Thumb button that throws the tip off a hand pipette. Datum: y forward from the ejector rod's axis, z up from the underside of the arm's blade.
- Arm: blade 2.4 mm thick and 5.4 mm high, ending at y 14.1 at mid-height. Each side has a groove 0.5 mm deep and 2.7 mm high at mid-height, interrupted by a ridge from y 4.6 to 5.5.
- Housing front: bowed, at y 9.1 in the middle and 4.8 at 12.8 mm to either side. The blade leaves it through a slot 5.1 mm wide.
- The cap's edge is at z 10.
- Motion: 5.5 mm straight down with the arm, without rubbing on the housing.
- Load: normally 16 N; a stab of 45 N, up to y 20.
- Fitted from the front once the housing is closed, without screws; a firm pull must free it for repair.
- Gloved thumbs; 70 % ethanol.
- 20,000 a year.

The thumb presses well in front of the rod, so the button must not tilt on the arm. A boss inside encloses the blade's end above, below and at the sides with 0.05 mm of play, and passes the force straight into it.

Two fingers run back along the blade, through the housing's slot. They are 1.05 mm thick and 4.6 mm apart over their outsides, which leaves 0.25 mm on each side of the slot. Their barbs flex 0.4 mm over the blade's ridges. The barbs' faces slope both ways, so a firm pull frees the button again.

The ledge is about 25.6 mm wide, for gloved thumbs, and its top is dished. The back edge follows the housing's bow with 0.25 mm of clearance.

The button is hollow from behind with side walls of about 1.5 mm, injection moulded in PC-ABS, which is tough enough for snap fingers and knocks. The walls are not calculated for the 45 N stab; that remains to be tested.

The model, in build123d:

```python
"""Ejector button, placed as in the whole pipette: the front is toward -Y, and the brief's datum lies at y = ROD_Y, z = BLADE_Z."""

from build123d import *

CUT, CLIP = Mode.SUBTRACT, Mode.INTERSECT
UP = (Align.CENTER, Align.CENTER, Align.MIN)
DRAFT = 0.6
BODY = [(87, 12.7, 15.3, 13, 1.1), (117, 13.9, 17.4, 14.6, 1.25), (146.5, 15.2, 19.2, 16, 1.4), (176, 16.5, 19.6, 17, 1.45), (206, 17.2, 19.6, 17.4, 1.45)]
FRONT, REAR = -1, 1
BARB = 0.4
ROD_Y = -10.5
BUTTON_W, BUTTON_Z, BUTTON_OUT, OVAL = 25.6, (189.7, 205.6), (21.7, 31.5), (14.2, 5.2, 193.8)
SOCKET_D = 5.4
BLADE_T = 2.4
BLADE_Z = 196
BLADE_H = 5.4
BLADE_TIP = -24.6
FINGER_X, FINGER_H, RIDGE_Y, RIDGE_W = 2.3, 2.4, -15.1, 0.9  # the button's snap


def spin(*profile, mode=Mode.ADD):
    """Revolves an outline of (r, z) about Z."""
    return revolve(Face(Wire.make_polygon([(r, 0, z) for r, z in profile])), Axis.Z, mode=mode)


def across(y):
    """The sketch plane at that depth, with X across and Z up; its normal points to the front."""
    return Plane.XZ.offset(-y)


def pair(x, z):
    return Locations((-x, z), (x, z))


def arch(z, half, depth, full):
    """Half of the housing's outline; it leans in from the parting for draft."""
    return Edge.make_bezier((half, 0, z), (0.97 * half, full * depth, z), (0, (8 - 4 * full) / 3 * depth, z), (-0.97 * half, full * depth, z), (-half, 0, z))


def section(row, inset, *sides):
    z, half, front, rear, full = row
    edges = [arch(z, half - inset, side * ((front if side == FRONT else rear) - inset), full) for side in sides]
    return Wire(edges if len(sides) == 2 else [*edges, Edge.make_line((-half + inset, 0, z), (half - inset, 0, z))])


def head_outline(z, inset):
    return Face(section((z, *BODY[-1][1:]), inset, FRONT, REAR))


def button_bulge(inset):
    """The thumb ledge, which stands further out toward its top, so far under its skin."""
    with BuildPart() as bulge:
        for z, out in zip((BUTTON_Z[0] - 1, BUTTON_Z[1] + 1), BUTTON_OUT):
            with BuildSketch(Plane.XY.offset(z)):
                Ellipse(17 - inset, out - inset)
        loft()
    return bulge.part


def button_prism(inset):
    half, low, top = BUTTON_W / 2 + 0.2 - inset, BUTTON_Z[0] - 0.2 + inset, BUTTON_Z[1] + 0.2 - inset
    with BuildPart() as prism:
        with BuildSketch(across(-12)) as outline:
            with BuildLine():
                ThreePointArc((1.2 - half, low + 3), (0, low), (half - 1.2, low + 3))
                Polyline((half - 1.2, low + 3), (half, top), (-half, top), (1.2 - half, low + 3))
            make_face()
            fillet(outline.vertices().group_by(Axis.Y)[0], 7 - inset)
        extrude(amount=20, taper=1)
    return prism.part


def button_pocket(wall):
    with BuildPart() as pocket:
        add(button_prism(wall))
        add(button_bulge(wall + 0.5), mode=CLIP)
        spin((12, BUTTON_Z[1] - 1 - wall), (32, BUTTON_Z[1] - 5.5 - wall), (32, 210), (12, 210), mode=CUT)
    return pocket.part


def blade_grooves(shrink=0):
    """A groove in each side of the blade, in which the button's barbs run up to the ridge that they snap over."""
    with BuildPart() as grooves:
        with Locations((0, ROD_Y - SOCKET_D / 2 - 0.1, BLADE_Z + BLADE_H / 2)), pair(BLADE_T / 2, 0):
            Box(2 * (BARB + 0.1 - shrink), 20, FINGER_H + 0.3 - 2 * shrink, align=(Align.CENTER, Align.MAX, Align.CENTER))
        with Locations((0, RIDGE_Y - RIDGE_W / 2, BLADE_Z)):
            Box(2 * BLADE_T, RIDGE_W, BLADE_H, align=UP, mode=CUT)
    return grooves.part


def tang(grow):
    """The end of the arm's blade, which lies under the thumb inside the button."""
    with BuildPart() as end:
        with BuildSketch(across(-BODY[-1][2])):
            with Locations((0, BLADE_Z + BLADE_H / 2)):
                Rectangle(BLADE_T + 2 * grow, BLADE_H + 2 * grow)
        extrude(amount=10, taper=DRAFT)
        split(bisect_by=Plane((0, BLADE_TIP - grow, BLADE_Z + BLADE_H / 2), z_dir=(0, 2, 1)))
    return end.part


top, side, back = BUTTON_Z[1], BLADE_T / 2 + 0.05, -BODY[-1][2]
with BuildPart() as boss:  # takes the tang
    with BuildSketch(across(back - 0.4)):
        with Locations((0, BLADE_Z - 1.1)):
            Rectangle(BLADE_T + 2.4, BLADE_H + 2.6, align=(Align.CENTER, Align.MIN))
    extrude(amount=10, taper=-DRAFT)
    add(button_pocket(1), mode=CLIP)
with BuildPart() as oval:
    for y, flare in ((-21, 0), (-29, 3.7)):
        with BuildSketch(across(y)):
            with Locations((0, OVAL[2])):
                Ellipse(OVAL[0] / 2 + flare / 2, OVAL[1] / 2 + flare)
    loft()
    add(button_bulge(0.7), mode=CUT)
with BuildPart() as button:
    add(button_prism(0))
    add(button_bulge(0), mode=CLIP)
    spin((17, top + 0.9), (32, top - 5.6), (32, top + 3), (17, top + 3), mode=CUT)
    with Locations(Location((0, -22, top + 33.4), (94, 0, 0))):
        Cylinder(35, 20, mode=CUT)
    extrude(head_outline(BUTTON_Z[0] - 2, -0.25), 25, dir=(0, 0, 1), mode=CUT)
    add([oval.part, button_pocket(1.5)], mode=CUT)
    add(boss)
    add(tang(0.05) - blade_grooves(0.05), mode=CUT)
    crest = BLADE_T / 2 - BARB
    with BuildSketch(Plane.XY.offset(BLADE_Z + BLADE_H / 2)):  # snap fingers; a firm pull frees the button
        Polygon((crest, back - 1), (FINGER_X, back - 1), (FINGER_X, RIDGE_Y + 1.8), (side + 0.1, RIDGE_Y + 1.8), (crest, RIDGE_Y + 0.7), (crest, RIDGE_Y + 0.3), (side, RIDGE_Y),
                (side, back + 0.5), (crest, back), align=None)
        mirror(about=Plane.YZ)
    extrude(amount=FINGER_H / 2, both=True)

result = button.part
```
